- Purpose: closes an eight-way vehicle fuse box. The owner reads the fuses through it and takes it off without tools, a hundred times, at 15 N a finger at most.
- Datum: panel z = 0, box centre x = y = 0.
- Box neck: 80.4 x 24.8 mm at z = 18.6, corners R1, 1° draft, top at z = 22.5. Round its foot runs a ledge about 1 mm wide.
- Box ends: they slope from x = ±41.1 at z = 18.6 to ±44.5 at z = 14.6, then drop upright. Catch edges face down at x = ±44.5, z = 12.3, over windows 7.9 mm wide, centred on y = 7 (right end) and -7 (left).
- Fuses: tops at z = 33.2, within x ±37.6 and y ±9.6.
- Fixing screws at (53, -2.5) and (-53, 2.5), with 9 mm washers on ears 3 mm high.
- Height limit: z = 42.
- Splashes from above, shaking, -20 to +85 °C plus the fuses' heat.
- 100,000 a year.

It has to be clear, stand the heat and bend a hundred times, so it is injection moulded in polycarbonate; acrylic takes repeated bending less well.

The skirt goes over the neck with 0.2 mm play a side and stands on the ledge, so splashes run off outside. A chamfer inside its rim helps it find the neck.

Both latches are moulded on. Each lever rocks on a bridge 1.15 mm thick and 3.7 mm long, with pad and hook about 10 mm either side. The hook reaches 0.7 mm under the catch and stays sprung by 0.2 mm; its 30° slope pulls the cover down against rattle, and a 0.4 mm flat locks it.

Release bends the bridge 0.09 rad: 1.4% strain and about 7 N a pad. Stop ribs end the travel near 7°, at about 1.9%, which is high for repeated use and needs a life test. The gaps round each bridge need a side core, so they are drafted sideways.

The model, in FreeCAD:

```python
"""Cover."""

from math import hypot, radians, tan

import FreeCAD as App
import Part
from FreeCAD import Vector

DRAFT, FINE_DRAFT, SHUT = 1, 0.5, 2.5  # usual, on deep cores and polished walls, and where steel shuts on steel
PLAY = 0.1
LENGTH, WIDTH = 121, 27.5
BLOCK_L = 89.5
BLOCK_H = 18.6
NECK_L = 80.4
NECK_W = 24.8
NECK_R = 1
LATCH_Y = 7
CATCH_Z = 12.3
SKIRT_LEAD = 0.4
LEAD_ANGLE = 30
HEIGHT, WALL = 37, 1.5
HOOD_L, HOOD_W, HOOD_R, TOP_R = 80.8, 25.4, 1.5, 1
SKIRT_L, SKIRT_W, SKIRT_R, SKIRT_PLAY = 83.8, 28.2, 2.5, 0.2
PARTING_Z, STEP_Z, STEP_R = 23.2, 25.8, 1.3
BAND_W, BAND_DEPTH = 12, 0.3
LEVER_X, LEVER_T, LEVER_Z = 45.2, 2.1, (9.4, 35)
LEVER_W, ARM_W = 10.6, 7
PAD_Z, PAD_OUT, LIP_T, LIP_H = 30.5, 1, 2.4, 1.3
BRIDGE_X, BRIDGE_Z, BRIDGE_T, ROOT_R, HEEL_Z, HEEL_R = (41.7, 45.4), 21.6, 1.15, 0.6, 21.1, 1.5
STOP_X, STOP_Z, STOP_T, STOP_SPAN, STOP_R = 43.4, (26.3, 31), 1.2, 7.6, 0.5
STOP_GAP = 1  # to the ribs on the lever's back
HOOK_GRIP, HOOK_LAND, HOOK_FLAT, HOOK_SLOPE = 0.7, 0.5, 0.4, 30  # the flat locks, and the slope behind it draws the cover down
HOOK_PRELOAD = 0.2  # a hook is drawn as moulded, so far into its catch


def lean(height, angle=DRAFT):
    return height * tan(radians(angle))


ENDS = (180, 0)
HOOK_X, HOOK_Z = BLOCK_L / 2 - lean(CATCH_Z) - HOOK_GRIP - HOOK_PRELOAD, CATCH_Z - lean(HOOK_GRIP - HOOK_FLAT, HOOK_SLOPE)


def outline(points):
    """A closed polygon."""
    return Part.makePolygon([*points, points[0]])


def drafted(core, radius, way, angle):
    """A solid that starts at the radius round the core outline and narrows along the way."""
    start = core.makeOffset2D(radius)
    end = core.makeOffset2D(radius - lean(way.Length, angle)).translated(way)
    return Part.makeLoft([start, end], True, True)


def rounded(length, width, radius, z, height, angle=DRAFT):
    """A drafted block with round corners, which has its full size at height z."""
    x, y = length / 2 - radius, width / 2 - radius
    core = outline([Vector(-x, -y, z), Vector(x, -y, z), Vector(x, y, z), Vector(-x, y, z)])
    return drafted(core, radius, Vector(0, 0, height), angle)


def round_top(part, radius):
    """Fillet all edges of the top face."""
    top = max(part.Faces, key=lambda face: face.CenterOfMass.z)
    return part.makeFillet(radius, top.Edges)


def round_corner(part, x, z, radius):
    """Fillet the edge that runs along y through x and z."""
    edges = [e for e in part.Edges if all(hypot(v.X - x, v.Z - z) < 1e-6 for v in e.Vertexes)]
    return part.makeFillet(radius, edges)


def wedge(y, width, z0, z1, angle=SHUT):
    """A bar along x that has the width at z0 and narrows toward z1."""
    half, end = width / 2, width / 2 - lean(abs(z1 - z0), angle)
    section = outline([
        Vector(0, y - half, z0),
        Vector(0, y + half, z0),
        Vector(0, y + end, z1),
        Vector(0, y - end, z1),
    ])
    return Part.Face(section).extrude(Vector(LENGTH, 0, 0))


def lever_x(z):
    """The inner face of a lever, which leans with its draft."""
    return LEVER_X + lean(z - PARTING_Z, FINE_DRAFT)


def pad_arc_middle(start, end):
    """The middle of an arc that leaves the arms along their draft."""
    upright = Vector(lean(1, FINE_DRAFT), 0, 1).normalize()
    chord = end - start
    along = Vector(chord).normalize()
    return start + (upright + along) * (chord.Length / 2 / (1 + upright.dot(along)))


def lever():
    """Finger pad, arms and hook, before the gaps round the bridge are taken out."""
    foot, top = LEVER_Z
    lip_x = lever_x(PAD_Z) + LEVER_T + PAD_OUT
    widths = wedge(LATCH_Y, LEVER_W, PARTING_Z, top).fuse(wedge(LATCH_Y, ARM_W, PARTING_Z, foot, FINE_DRAFT))
    arms = [
        Vector(lever_x(PAD_Z), 0, PAD_Z),
        Vector(lever_x(HEEL_Z), 0, HEEL_Z),
        Vector(HOOK_X, 0, HEEL_Z),
        Vector(HOOK_X, 0, HOOK_Z - HOOK_LAND),
        Vector(lever_x(foot), 0, foot),
        Vector(lever_x(foot) + LEVER_T, 0, foot),
        Vector(lever_x(PAD_Z) + LEVER_T, 0, PAD_Z),
    ]
    lip = [Vector(lip_x - LIP_T, 0, top), Vector(lip_x, 0, top), Vector(lip_x, 0, top - LIP_H)]
    profile = Part.Wire([
        *Part.makePolygon(arms).Edges,
        Part.Arc(arms[-1], pad_arc_middle(arms[-1], lip[-1]), lip[-1]).toShape(),
        Part.LineSegment(lip[2], lip[1]).toShape(),
        Part.LineSegment(lip[1], lip[0]).toShape(),
        Part.Arc(lip[0], pad_arc_middle(arms[0], lip[0]), arms[0]).toShape(),
    ])
    part = Part.Face(profile).extrude(Vector(0, WIDTH, 0)).common(widths)

    y = LATCH_Y - LEVER_W / 2
    heel_x = lever_x(HEEL_Z) + LEVER_T
    section = outline([
        Vector(NECK_L / 2, y, HEEL_Z),
        Vector(heel_x, y, HEEL_Z),
        Vector(LEVER_X + LEVER_T, y, PARTING_Z),
        Vector(NECK_L / 2, y, PARTING_Z),
    ])
    block = Part.Face(section).extrude(Vector(0, LEVER_W, 0))
    return part.fuse(round_corner(block, heel_x, HEEL_Z, HEEL_R)).removeSplitter()


def stop_ribs():
    """Two ribs on the end wall and two on the lever's back, which meet before the bridge is overstrained."""
    top = STOP_Z[1]
    widths = wedge(LATCH_Y, STOP_SPAN, PARTING_Z, top, FINE_DRAFT).cut(
        wedge(LATCH_Y, STOP_SPAN - 2 * STOP_T, top, PARTING_Z, FINE_DRAFT)
    )
    ribs = []
    for root, nose, way in ((NECK_L / 2, STOP_X, 1), (LEVER_X + LEVER_T / 2, STOP_X + STOP_GAP, -1)):
        section = outline([
            Vector(root, 0, PARTING_Z),
            Vector(nose + way * lean(top - PARTING_Z, FINE_DRAFT), 0, PARTING_Z),
            Vector(nose, 0, top),
            Vector(root, 0, top),
        ])
        side = Part.Face(section).extrude(Vector(0, WIDTH, 0))
        ribs.append(round_corner(side, nose, top, STOP_R).common(widths))
    return ribs


def bridge_gaps():
    """The rooms below and above a bridge, down to the hook and up to the stop ribs; they are drafted for a side core."""
    (inner, outer), top, reach = BRIDGE_X, BRIDGE_Z + BRIDGE_T, WIDTH / 2 + WALL - LATCH_Y
    ramp = HOOK_X + HOOK_FLAT
    below = [
        (inner, HOOK_Z),
        (ramp, HOOK_Z),
        (outer, HOOK_Z + lean(outer - ramp, HOOK_SLOPE)),
        (outer, BRIDGE_Z),
        (inner, BRIDGE_Z),
    ]
    above = [(inner, top), (outer, top), (outer, STOP_Z[0]), (STOP_X, STOP_Z[0]), (inner, STEP_Z - STEP_R)]
    way = Vector(0, -(reach + LEVER_W / 2 + PLAY), 0)
    gaps = []
    for corners in (below, above):
        section = outline([Vector(x, LATCH_Y + reach, z) for x, z in corners])
        core = section.makeOffset2D(-ROOT_R)  # in and out again, which rounds the corners
        gaps.append(drafted(core, ROOT_R + lean(reach, FINE_DRAFT), way, FINE_DRAFT))
    return Part.makeCompound(gaps)


latch, gaps = [lever(), *stop_ribs()], bridge_gaps()

skirt = round_top(rounded(SKIRT_L, SKIRT_W, SKIRT_R, PARTING_Z, STEP_Z - PARTING_Z), STEP_R)
skirt_foot = rounded(SKIRT_L, SKIRT_W, SKIRT_R, PARTING_Z, BLOCK_H - PARTING_Z)
hood = round_top(
    rounded(HOOD_L, HOOD_W, HOOD_R, STEP_Z - STEP_R, HEIGHT - STEP_Z + STEP_R, FINE_DRAFT),
    TOP_R,
)
band = Part.makeBox(SKIRT_L, BAND_W, 2 * BAND_DEPTH, Vector(-SKIRT_L / 2, -BAND_W / 2, HEIGHT - BAND_DEPTH))
cover = skirt.fuse(skirt_foot).fuse(hood).cut(band).removeSplitter()

for angle in ENDS:
    for piece in latch:
        cover = cover.fuse(piece.rotated(Vector(0, 0, 0), Vector(0, 0, 1), angle))
    cover = cover.cut(gaps.rotated(Vector(0, 0, 0), Vector(0, 0, 1), angle)).removeSplitter()

# Inside: the skirt goes over the neck of the base and stands on the ledge round it
mouth_l, mouth_w, mouth_r = NECK_L + 2 * SKIRT_PLAY, NECK_W + 2 * SKIRT_PLAY, NECK_R + SKIRT_PLAY
mouth = round_top(rounded(mouth_l, mouth_w, mouth_r, BLOCK_H, STEP_Z - WALL - BLOCK_H), ROOT_R)
upper_room = round_top(
    rounded(HOOD_L - 2 * WALL, HOOD_W - 2 * WALL, HOOD_R / 2, STEP_Z - WALL, HEIGHT - STEP_Z, FINE_DRAFT),
    ROOT_R,
)
lead = rounded(
    mouth_l + 2 * SKIRT_LEAD,
    mouth_w + 2 * SKIRT_LEAD,
    mouth_r + SKIRT_LEAD,
    BLOCK_H,
    SKIRT_LEAD / lean(1, LEAD_ANGLE - 2 * DRAFT),
    LEAD_ANGLE,
)
room = mouth.fuse(upper_room).fuse(lead).removeSplitter()

result = cover.cut(room).removeSplitter()
Part.show(result)
```
